A lift's fork carries the washing head's arm, and an optical switch on the fork must notice when the two separate by 2 mm, up or down. This part, fixed to the arm, is what the switch sees. Measure from a point on the arm's top level, above the switch's mounting face: x rearward, y away from that face.

The switch's beam lies 36.5 mm below, in an upright slot 3.1 mm wide at x = 0, open from y = 3.1 outward. Its body ends at y = 10.8 and is 6.3 mm high. The arm has M3 threads at x = -65 and -56, y = -4.15. If something holds the arm back, the switch rises by up to 22 mm and must not strike anything. The flag bears only its own weight. One is needed in each of 400 machines a year.

Only a small tab may darken the beam, and it must hang where the arm itself doesn't reach. A strip of 1.5 mm aluminium with one bend does both: laser-cut, bent, and anodised black so that it reflects little light.

The tab is 4 mm high and centred on the beam, so 2 mm of movement either way uncovers it. At 1.5 mm thick it has 0.8 mm on each side in the slot.

The stem that carries it runs down from y = 12 to 17.5, outside the switch's body. Above the tab a notch 26 mm high lets the switch rise its 22 mm and still leaves almost 3 mm over it. On the arm the strip has two 3.4 mm holes. It is 8 mm wide at its front end, widens to 18 mm halfway along, and is 13 mm wide at the bend, where it meets the stem.

The part in CadQuery (millimetres):

```python
"""Lift flag. Its origin lies on the arm's top, over the parting sensor's seat. The tab darkens the sensor only while the head is within 2 of its place on the fork."""

import math

import cadquery as cq

DECK = 77
WASH_Y = 74
HEAD_BOLT_Z = 196
LIFT_RANGE = (-59.5, 1)
ARM_T = 18
ARM_TOP = HEAD_BOLT_Z + ARM_T / 2
COLUMN_SIZE = (25, 40, 137)
FORK_T = 8
FORK_PRONGS = (6, 12)
FORK_PLAY = 0.15
FORK_STOP = (5, 28)
FORK_Z = DECK + FORK_STOP[1] - LIFT_RANGE[0]
FORK_GAP = COLUMN_SIZE[1] / 2 + FORK_PLAY
PARTING_AT = (256, WASH_Y + FORK_GAP + FORK_PRONGS[1], FORK_Z + FORK_T / 2)  # the sensor on the fork that watches the arm's flag
FLAG_Y, FLAG_W, FLAG_T, FLAG_SCREWS = WASH_Y + 28, 8, 1.5, (191, 200)
FLAG_TAB, FLAG_STEM = (4.5, 4), (12, 17.5)  # from the sensor's seat: the tab's tip and its height; the stem's two edges
GIVE = 22  # how far the sensor can rise while the arm is held back
CLEAR = {2.5: 2.9, 3: 3.4, 4: 4.5, 5: 5.5, 6: 6.6}

front, bend, strip = FLAG_SCREWS[0] - 5 - PARTING_AT[0], FLAG_T / 2 - 2 * FLAG_T, FLAG_Y - PARTING_AT[1]
(tip, high), (inner, outer), beam = FLAG_TAB, FLAG_STEM, PARTING_AT[2] - ARM_TOP
diagonal = FLAG_T * math.sqrt(0.5)

# the stem and its bend, at an inside radius of the sheet's thickness
stem = (
    cq.Workplane("XZ", origin=(0, outer, 0))
    .moveTo(-FLAG_T / 2, beam - high / 2)
    .lineTo(FLAG_T / 2, beam - high / 2)
    .lineTo(FLAG_T / 2, -FLAG_T)
    .threePointArc((bend + 2 * diagonal, -FLAG_T + 2 * diagonal), (bend, FLAG_T))
    .lineTo(bend, 0)
    .threePointArc((bend + diagonal, -FLAG_T + diagonal), (-FLAG_T / 2, -FLAG_T))
    .close()
    .extrude(outer - tip)
)

# the sensor passes beside the stem
passage = (
    cq.Workplane("XY", origin=(bend, tip, beam + high / 2))
    .box(FLAG_T - bend, inner - tip, GIVE + 6 - high / 2, centered=False)
)

plate = (
    cq.Workplane("XY")
    .polyline([
        (front, strip - FLAG_W / 2),
        (front / 2, strip - FLAG_W / 2),
        (bend - 6, tip),
        (bend, tip),
        (bend, outer),
        (bend - 6, outer),
        (front, strip + FLAG_W / 2),
    ])
    .close()
    .pushPoints([(x - PARTING_AT[0], strip) for x in FLAG_SCREWS])
    .circle(CLEAR[3] / 2)
    .extrude(FLAG_T)
)

result = stem.cut(passage).union(plate)
```
